A magnet rotor turns at up to 3000 rpm and must be balanced after it is built. One ring at each end of the rotor gives the balancer metal to take away.

- Shaft seat: 36.04 mm, steel; the ring must stay fast without a key up to 120 °C. The front ring also bears on a 39 mm shaft collar
- It lies flat against the rotor core, 57 mm across, and 0.15 mm from the ends of magnets that reach 71 mm. It mustn't short their flux
- The stator's bore is 74 mm
- Axial room: 7 mm
- In repair, three 5 mm studs on a 64 mm circle may come to rest on its outer face
- 24,000 a year, two to a motor

The ring lies 0.15 mm from the magnets' ends, so it must be non-magnetic; steel would lead flux from pole to pole. Brass C360 is also dense and drills cleanly. As a plain ring it is turned from hollow bar, which wastes little.

It is 70 mm across. That covers the studs, which reach 69 mm, and stays inside the magnets' 71 mm. At 6 mm thick, a 6 mm hole drilled 4 mm deep at a radius of 31 mm takes away about 30 g mm.

The bore is 35.97 mm, a 0.07 mm press on the seat. Over 100 K brass outgrows steel by about 9 × 10⁻⁶ × 36 × 100 = 0.03 mm, so 0.04 remains at nominal size. Both ends of the bore have a 0.5 mm lead-in, so the ring can go on either way round.

The part in CadQuery (millimetres):

```python
"""Balance ring."""

import cadquery as cq

LEAD_IN = 0.5
ROTOR_SEAT_D = 36
ROTOR_FIT = 0.04
BALANCE_D, BALANCE_T, BALANCE_FIT = 70, 6, 0.07  # the hot brass loses 0.03 of its fit

SEAT_R = (ROTOR_SEAT_D + ROTOR_FIT) / 2
BALANCE_R = SEAT_R - BALANCE_FIT / 2
BALANCE_BORE = [(BALANCE_R + LEAD_IN, BALANCE_T), (BALANCE_R, BALANCE_T - LEAD_IN), (BALANCE_R, LEAD_IN), (BALANCE_R + LEAD_IN, 0)]

ring = (
    cq.Workplane("XZ")
    .polyline([*BALANCE_BORE, (BALANCE_D / 2, 0), (BALANCE_D / 2, BALANCE_T)])
    .close()
    .revolve(360, (0, 0), (0, 1))
)

result = ring
```
